Motor wires cross a robot's wrist joint in a flat coil that winds and unwinds as the wrist bends 140° each way, and they need a cover against weld spatter and dust. Take x along the forearm, with the wrist axis at x = 650, and y outward from its middle. The cover seats on a gasket at y = 53.5, on a face about 91 mm high, with M4 threads at (400, 0), (480, ±38.5), (590, ±38.5) and (696, ±24). The coil reaches 32 mm above and below the wrist axis and out to y = 64, and the wires that feed it come from an opening that begins at x = 408. A thousand are needed a year, with tooling under €5,000.

What the wires need is a long, shallow tray with a smooth inside and a rim wide enough for gasket and screws. Sand casting in A356 gives that shape in one piece from a cheap pattern. Its skin is grainy, though, about Ra 12 to 25 µm, and would chafe the wires, so the inside must be ground smooth by hand and painted before the cover is fitted.

The room inside is about 65 mm high at the coil, half a millimetre more than it takes on each side, and 12 mm deep. With the gasket, its roof stands at y = 65.5, just clear of the wires. The roof is 4 mm thick. Rounded corners and a 3° draft leave nothing sharp for the moving wires to rub on, though the room is tight and the coil needs a life test.

The outside is 88 mm high, so the rim is about 11 mm wide beside the coil. Seven screw seats are sunk 7 mm into it, which leaves 9 mm of metal under heads that lie below the surface. Only the joint face, the holes and these seats are machined.

The part in CadQuery (millimetres):

```python
"""Wrist cable cover, drawn without its gasket: the joint face is at y = 53 here, and 0.5 further out on the forearm."""

import cadquery as cq


def grid(us, vs):
    return [(u, v) for u in us for v in vs]


STOCK = 2.5
DRAFT = 1.5
CLEAR = {3: 3.4, 4: 4.5, 5: 5.5, 6: 6.6, 8: 9, 12: 13, 16: 18}
CABLE_FACE = 53
CABLE_LID_OUTLINE = [(392, -30, 14), (470, -44, 60), (694, -44, 10), (707, -29, 12), (707, 29, 12), (694, 44, 10), (470, 44, 60), (392, 30, 14)]
CABLE_LID_ROOM = [(408, -22, 8), (470, -33, 40), (686, -33, 20), (686, 33, 20), (470, 33, 40), (408, 22, 8)]
CABLE_LID_SCREWS, CABLE_LID_TOP, CABLE_LID_SEAT = [(400, 0), *grid((480, 590), (-38.5, 38.5)), *grid([696], (-24, 24))], 69, 62


def across_y(level):
    """A workplane facing +Y; its local y is -z, and the cover is symmetric about z = 0."""
    return cq.Workplane(cq.Plane(origin=(0, level, 0), xDir=(1, 0, 0), normal=(0, 1, 0)))


def outline(corners):
    """A polygon of (u, v, radius)."""
    points = [(u, v) for u, v, _ in corners]
    sketch = cq.Sketch().polygon([*points, points[0]])
    for u, v, radius in corners:
        sketch = sketch.vertices(cq.selectors.NearestToPointSelector((u, v, 0))).fillet(radius).reset()
    return sketch


def pad(start, end, sketch, draft, edge):
    """Extrudes a sketch from one level to another, with draft and a radius on the far edge."""
    return (
        across_y(start)
        .placeSketch(sketch)
        .extrude(end - start, taper=draft)
        .faces(">Y")
        .edges()
        .fillet(edge)
    )


def wrist_cable_cover_skin():
    return pad(CABLE_FACE - STOCK, CABLE_LID_TOP, outline(CABLE_LID_OUTLINE), draft=DRAFT, edge=5)


def wrist_cable_cover_room():
    return pad(CABLE_FACE - STOCK, CABLE_LID_TOP - 4, outline(CABLE_LID_ROOM), draft=3, edge=3)


skin = wrist_cable_cover_skin()
room = wrist_cable_cover_room()

# joint face
joint_stock = cq.Workplane("XZ", origin=(550, CABLE_FACE, 0)).rect(320, 92).extrude(STOCK + 1)
piece = skin.cut(room).cut(joint_stock)

# lid screws and their seats
result = (
    piece.copyWorkplane(across_y(CABLE_LID_TOP))
    .pushPoints(CABLE_LID_SCREWS)
    .cboreHole(CLEAR[4], 8, CABLE_LID_TOP - CABLE_LID_SEAT)
)
```
